A cheap wooden walking robot, built by schoolchildren, needs the back wall of its torso, 3,000 a year. Heights run from the motor shaft, x from the centre line to the robot's left. Two side walls 2.5 mm thick meet it edge-on at x = ±10.65, with 7.5 mm tabs at heights 31.5 and 73, each slit for a 2.3 mm screw with a 5.5 mm head. On its rear face it carries a cell, 16.5 mm across and 35.5 long, lying crosswise at 14, which must not come off without a tool; a 32 x 28 mm charger board lying flat at 50, with M3 bolts at (5.5, 40) and (-5.5, 60); and a snap-in switch at 73, body 8.6 x 13.4 mm, made for a 2.5 mm panel. The board's solder joints lie under a USB socket at its middle and under sockets at (-9.5, 39), (-11.5, 50) and (7.5, 59.7), with 3, 2 and 4 pins. Above 92 the torso stays open for a screwdriver.

Everything on this wall sits on a flat face or passes through it, so a laser-cut sheet does the whole job. MDF of 2.5 mm is cheap and suits the switch's catches.

The plate is 36 mm wide, just over the cell's length, and runs from -12 to 88, so a screwdriver can pass above it. Four slots of 7.7 x 2.7 mm take the side walls' tabs with 0.2 mm of play, and are narrow enough for a screw head to lap.

The switch gets an 8.8 x 13.6 mm cut-out. Behind the charger board are two 3.2 mm bolt holes, a 9 x 5 mm window under the USB socket, and three round-ended windows 3.5 mm high under the other sockets. The solder joints stand in these, so the board lies flat.

Four openings of 3.5 x 2.5 mm, above and below the cell, pass two cable ties. These lock, and come off only with cutters.

The part in build123d (millimetres):

```python
"""Back plate."""

from build123d import *

T = 2.5
TAB_PLAY = 0.2
TAB = 7.5
BOX_X = 18.8
BOLT_HOLE = 3.2
SIDE_X = BOX_X / 2
TAB_X = SIDE_X + T / 2
TAB_Z = (31.5, 73)
CHEST_W = 36
BACK_BOTTOM, BACK_TOP = -12, 88
CHARGER_Z = 50
CHARGER_BOLTS = [(5.5, 10), (-5.5, -10)]
JST_PH = {"pitch": 2, "ends": 3.9, "width": 4.5, "height": 6, "mated": 8, "off": 0.55, "hole": 0.75}
JST_XH = {"pitch": 2.5, "ends": 4.9, "width": 5.75, "height": 7, "mated": 9.8, "off": 0.55, "hole": 0.95}
CELL_SOCKET, SWITCH_SOCKET, LOOM_SOCKET = ((-9.5, 11), 3, JST_PH), ((-11.5, 0), 2, JST_PH), ((7.5, -9.7), 4, JST_XH)
SOCKETS = [CELL_SOCKET, SWITCH_SOCKET, LOOM_SOCKET]
PIN_WINDOW, USB_WINDOW = 3.5, (9, 5)  # in the back plate, under the board's solder joints
CELL_D = 16.5
CELL_Z = 14
TIE_W, TIE_T, TIE_X = 2.5, 1, 5.5
SWITCH_W = 8.6
SWITCH_H = 13.4
SWITCH_Z = TAB_Z[1]
CORNER = (Align.CENTER, Align.MIN)


def slot(length, rotation=0):
    """Cuts the slot for a tab on each current location."""
    Rectangle(length + TAB_PLAY, T + TAB_PLAY, rotation=rotation, mode=Mode.SUBTRACT)


def both(*points):
    """These points and their mirror images across x = 0."""
    return [(side * x, y) for side in (-1, 1) for x, y in points]


with BuildPart() as back:
    with BuildSketch() as outline:
        with Locations((0, BACK_BOTTOM)):
            Rectangle(CHEST_W, BACK_TOP - BACK_BOTTOM, align=CORNER)
        fillet(outline.vertices(), 2)
        with Locations(*both(*[(TAB_X, z) for z in TAB_Z])):
            slot(TAB, 90)
        with Locations((0, SWITCH_Z)):  # KCD11 panel cut-out, which the switch's plug passes too
            Rectangle(SWITCH_W + TAB_PLAY, SWITCH_H + TAB_PLAY, mode=Mode.SUBTRACT)
        with Locations((0, CHARGER_Z)):  # for the charger board's bolts and solder joints
            with Locations(*[(x, -y) for x, y in CHARGER_BOLTS]):
                Circle(BOLT_HOLE / 2, mode=Mode.SUBTRACT)
            RectangleRounded(*USB_WINDOW, 1, mode=Mode.SUBTRACT)
            for (x, y), ways, series in SOCKETS:
                with Locations((x, -y)):
                    SlotCenterToCenter((ways - 1) * series["pitch"], PIN_WINDOW, mode=Mode.SUBTRACT)
        with Locations((0, CELL_Z)), GridLocations(2 * TIE_X, CELL_D + TIE_T, 2, 2):  # for the cell's ties
            Rectangle(TIE_W + 1, T, mode=Mode.SUBTRACT)
    extrude(amount=T)

result = back.part
```
